A ten-pole servo rotor has a laminated core 54 mm long, made as two equal packs, each with its own ring of ten magnets. This is the sheet for both packs. Datum: shaft axis, keyway on +y.

- Shaft: seat 17.04 mm across, keyway 3.05 mm wide with its floor 7 mm from the axis. Retaining compound holds the packs.
- Magnets: flat-backed tiles with slanted sides, 11.7 mm wide and 3.05 mm thick, outer radius 20.3 mm. They are glued with 0.05 mm of epoxy and must be placed evenly.
- The second pack's poles must stand 3° from the first's, against cogging.
- 8.4 N m peak, 2,700 rpm.
- Sheets are bonded on pins into packs.
- 2,160,000 a year, preferably from one die.

Sheets of 0.5 mm M400-50A come from a progressive die, 54 to a pack. Ten flats, 17.2 mm from the axis, back the magnets. Between them stand ridges 0.8 mm wide, up to a radius of 20.2 mm, just below the magnets' outside. They set the spacing and take the magnets' torque, and are so thin that they saturate and short little flux.

The poles are turned 1.5° from the key. Turned over, the same sheet has them 1.5° to the other side, so one die gives the 3° stagger.

The bore is 17.08 mm, which leaves 0.04 mm for the compound. A punched key, 3 mm wide, carries the torque: about 1,060 N at the peak over 51 mm² is 21 MPa. Two 2.5 mm holes, opposite each other, take the bonding pins either way up.

The model, in build123d:

```python
"""Rotor lamination. A flat for each magnet, between ridges that place it and take its torque; a key in the bore, and two holes for the pins on which a pack is bonded."""

import math
from build123d import *

SHEET = 0.5
POLES = 10
STAGGER = 3
CORE_BORE, CORE_GRIP, CORE_PLAY, CORE_FLAT = 17, 0.04, 0.04, 17.2  # bore and grip make the shaft's seat, 17.04; the packs have play on it for retaining compound
CORE_KEY_W = 3
CORE_KEY_FOOT = 7.2
STACKING_R, STACKING_HOLE = 12, 2.5
RIDGE_W, RIDGE_TOP, PUNCH_R = 0.8, 20.2, SHEET / 2  # so thin that they saturate, and short little of the magnets' flux


def polar(r, angle):
    return r * math.cos(math.radians(angle)), r * math.sin(math.radians(angle))


SHEET_BORE = CORE_BORE + CORE_GRIP + CORE_PLAY
FIRST_POLE = 90 + STAGGER / 2  # beside the key, so that the second pack is staggered by being turned over
HALF_POLE = 180 / POLES
STACKING_HOLES = [polar(STACKING_R, a) for a in (0, 180)]

with BuildPart() as sheet:
    with BuildSketch() as outline:
        RegularPolygon(CORE_FLAT, POLES, major_radius=False, rotation=FIRST_POLE + HALF_POLE)
        with PolarLocations(RIDGE_TOP, POLES, start_angle=FIRST_POLE + HALF_POLE):
            Rectangle(RIDGE_TOP - CORE_FLAT, RIDGE_W, align=(Align.MAX, Align.CENTER))
        fillet(outline.vertices(), PUNCH_R)
        Circle(SHEET_BORE / 2, mode=Mode.SUBTRACT)
        with Locations((0, CORE_KEY_FOOT)):
            RectangleRounded(CORE_KEY_W, CORE_KEY_W, PUNCH_R, align=(Align.CENTER, Align.MIN))
        with Locations(*STACKING_HOLES):
            Circle(STACKING_HOLE / 2, mode=Mode.SUBTRACT)
    extrude(amount=SHEET)

result = sheet.part
```
